- Purpose: holds a sprue picker's upright air cylinder on its carriage. Loosening it lets the cylinder be set 100 mm higher.
- Datum: carriage top (z = 0), guide tube's axis (x = y = 0); x right, y back.
- Cylinder: 32 mm outside, upright at x 35, y 0.
- Carriage: M5 threads at (20.5, 17) and (51, 17). The cylinder, lined up elsewhere, decides the clamp's final position.
- A shock absorber's 12 mm head strikes forward at x 62, z 17, in the plane y 23.5, with 225 N.
- A pointer's M4 screw stands at (73, −5), its seat 8 mm up.
- Another block lands on the carriage, reaching to x 13. A rail begins at x 95. Keep behind y −45.
- Along the cylinder: up to 420 N at each stop.
- 400 pieces a year.

The clamp must hold 420 N and still release for setting, so it is a split block, milled from 6061-T6 and 34 mm high. The bore is 32.2 mm, which lets the cylinder slide when the clamp is open.

A 1.5 mm slit opens the bore to the front, and two M5 screws at heights of 9 and 25 mm pull it shut. At 5 kN each and a friction of 0.1, they hold 2 × 0.1 × 10 kN = 2 kN. The wall behind the bore is 7.4 mm thick and acts as the hinge.

The lower of these screws has a spot-face 10 mm across, sunk 0.2 mm into the face at x 57. Without it the 6.5 mm corner radius between the block's right face and the shelf would reach up to 0.6 mm under the 8.5 mm head, which would then not seat flat.

The two screws into the carriage have 5.5 mm holes. The block can shift a little until the cylinder has found its line, and is then tightened.

At the back a lug runs out to x 72, flush with the plane y 23.5, so the whole 12 mm absorber head lands on solid metal. Below it an 8 mm high shelf goes on to x 84 for the pointer. On the left the block ends at x 15, 2 mm clear of the landing block.

CAD program (build123d, mm):

```python
"""Cylinder clamp."""

import math
from collections import namedtuple
from build123d import *

UP = (0, 0, 1)
DOWN = (0, 0, -1)
RIGHT = (1, 0, 0)
LEFT = (-1, 0, 0)
BACK = (0, 1, 0)
CUT = Mode.SUBTRACT
COARSE = {3: 0.5, 4: 0.7, 5: 0.8, 6: 1, 8: 1.25, 10: 1.5, 12: 1.75, 16: 2}
CLEAR = {3: 3.4, 4: 4.5, 5: 5.5, 6: 6.6, 8: 9, 10: 11}
LEAD = 0.5  # lead-in on seats and shaft ends
RAMP_ANGLE = 30
SLIT = 1.5
DRILL_POINT = 0.3  # of the diameter
Bore = namedtuple("Bore", "kind at way d depth through pitch ramp", defaults=(False, 0, 0))


def drilled(at, way, d, depth, through=True):
    return Bore("drill", at, way, d, depth, through)


def sunk(at, way, d, depth):
    return Bore("sink", at, way, d, depth)


def seat(at, way, d, depth, through=False):
    """A reamed or bored hole with a lead-in."""
    return Bore("seat", at, way, d, depth, through)


def tapped(at, way, d, depth, through=False, pitch=0):
    return Bore("tap", at, way, d, depth, through, pitch or COARSE[d])


def tap_drill(hole):
    return round((hole.d - hole.pitch) * 20) / 20


def about(x, y, r=0):
    """The corners of a rectangle, each with its radius."""
    return [(x[0], y[0], r), (x[1], y[0], r), (x[1], y[1], r), (x[0], y[1], r)]


CARRIAGE_D = 23.5
CYL_X = 35
CYL_D = 32
CLAMP_PLAY = 0.2
CYL_CLAMP_SCREWS = [(20.5, 17), (51, 17)]
CLAMP_H, PINCH_Z = 34, (9, 25)
CYL_CLAMP_X, CYL_CLAMP_FRONT, CYL_PINCH_Y, LUG_X, SHELF_X, SHELF_H = (15, 57), -29, -22, 72, 84, 8
POINTER_SCREW = (73, -5)
CYL_CLAMP_HOLES = [seat((CYL_X, 0, CLAMP_H), DOWN, CYL_D + CLAMP_PLAY, CLAMP_H, True), *[drilled((x, y, CLAMP_H), DOWN, CLEAR[5], CLAMP_H) for x, y in CYL_CLAMP_SCREWS],
                   *[hole for z in PINCH_Z for hole in (sunk((CYL_CLAMP_X[1], CYL_PINCH_Y, z), LEFT, CLEAR[5], CYL_CLAMP_X[1] - CYL_X), tapped((CYL_CLAMP_X[0], CYL_PINCH_Y, z), RIGHT, 5, CYL_X - CYL_CLAMP_X[0], True))],
                   # A spot-face for the lower pinch screw, whose head would else stand on the corner's radius at the shelf
                   sunk((SHELF_X, CYL_PINCH_Y, PINCH_Z[0]), LEFT, 10, SHELF_X - CYL_CLAMP_X[1] + 0.2),
                   tapped((*POINTER_SCREW, SHELF_H), DOWN, 4, SHELF_H, True)]
PLANES = {"x": Plane.YZ, "y": Plane.XZ, "z": Plane.XY}


def corners(outline):
    """For each corner of an outline: where its round starts, its middle, and where it ends."""
    for before, here, after in zip(outline[-1:] + outline[:-1], outline, outline[1:] + outline[:1]):
        p, r = Vector(here[:2]), here[2] if len(here) > 2 else 0
        a, b = (Vector(before[:2]) - p).normalized(), (Vector(after[:2]) - p).normalized()
        half = math.acos(max(-1, a.dot(b))) / 2
        yield (p + a * (r / math.tan(half)), p + (a + b).normalized() * (r / math.sin(half) - r), p + b * (r / math.tan(half))) if r else (p, None, p)


def profile(outline):
    """A face from corners (u, v, radius)."""
    rounds, edges = list(corners(outline)), []
    for (start, middle, end), (onward, _, _) in zip(rounds, rounds[1:] + rounds[:1]):
        if middle is not None:
            edges.append(Edge.make_three_point_arc(start, middle, end))
        if (onward - end).length > 1e-6:
            edges.append(Edge.make_line(end, onward))
    return Face(Wire(edges))


def level(axis, at):
    return PLANES[axis].offset(-at if axis == "y" else at)


def prism(outline, axis, start, end, mode=Mode.ADD):
    """Extrudes an outline along an axis; it lies in the two other axes, in the order x, y, z."""
    face = profile(outline) if isinstance(outline, list) else outline
    extrude(level(axis, start) * face, end - start, dir={"x": RIGHT, "y": BACK, "z": UP}[axis], mode=mode)


def turned(section, mode=Mode.ADD, at=(0, 0, 0), way=UP):
    """Revolves a half section of (diameter, height)."""
    face = Plane.XZ * profile([(p[0] / 2, *p[1:]) for p in section])
    revolve(Plane(at, z_dir=way) * face, Axis(at, way), mode=mode)


def lead_of(hole):
    """How much the lead-in widens the radius, and how deep it goes."""
    if hole.ramp:
        return hole.ramp, hole.ramp / math.tan(math.radians(RAMP_ANGLE))
    return (LEAD, LEAD) if hole.kind == "seat" and hole.d >= 8 else (0, 0)


def drill(holes):
    """Cuts holes. Threads are plain at their major diameter; a blind one is drilled three pitches deeper."""
    for h in holes:
        (lead, deep), over = lead_of(h), 0 if h.kind == "groove" else -0.01
        wall = ([(h.d + 2 * lead * (1 - over / deep), over), (h.d, deep)] if lead else [(h.d, over)]) + [(h.d, h.depth)]
        tip = h.depth
        if h.kind == "tap" and not h.through:
            tip = h.depth + 3 * h.pitch
            wall += [(tap_drill(h), h.depth), (tap_drill(h), tip)]
        if h.kind in ("tap", "drill") and not h.through and h.d <= 20:
            tip += DRILL_POINT * wall[-1][0]
        turned([(0, over), *wall, (0, tip)], CUT, h.at, h.way)


left, right = CYL_CLAMP_X
with BuildPart() as clamp:
    prism([(left, CYL_CLAMP_FRONT, 2), (right, CYL_CLAMP_FRONT, 2), (right, 8, 6.5), (LUG_X, 8, 2), (LUG_X, CARRIAGE_D, 2), (left, CARRIAGE_D, 2)], "z", 0, CLAMP_H)
    prism([(left + 10, -14), (SHELF_X, -14, 3), (SHELF_X, CARRIAGE_D, 3), (left + 10, CARRIAGE_D)], "z", 0, SHELF_H)
    fillet([e for e in clamp.edges().filter_by(Axis.Z) if (e.center() - Vector(right, -14, SHELF_H / 2)).length < 0.1], 6.5)
    prism(about((CYL_X - SLIT / 2, CYL_X + SLIT / 2), (CYL_CLAMP_FRONT, 0)), "z", 0, CLAMP_H, CUT)
    drill(CYL_CLAMP_HOLES)

result = clamp.part
```
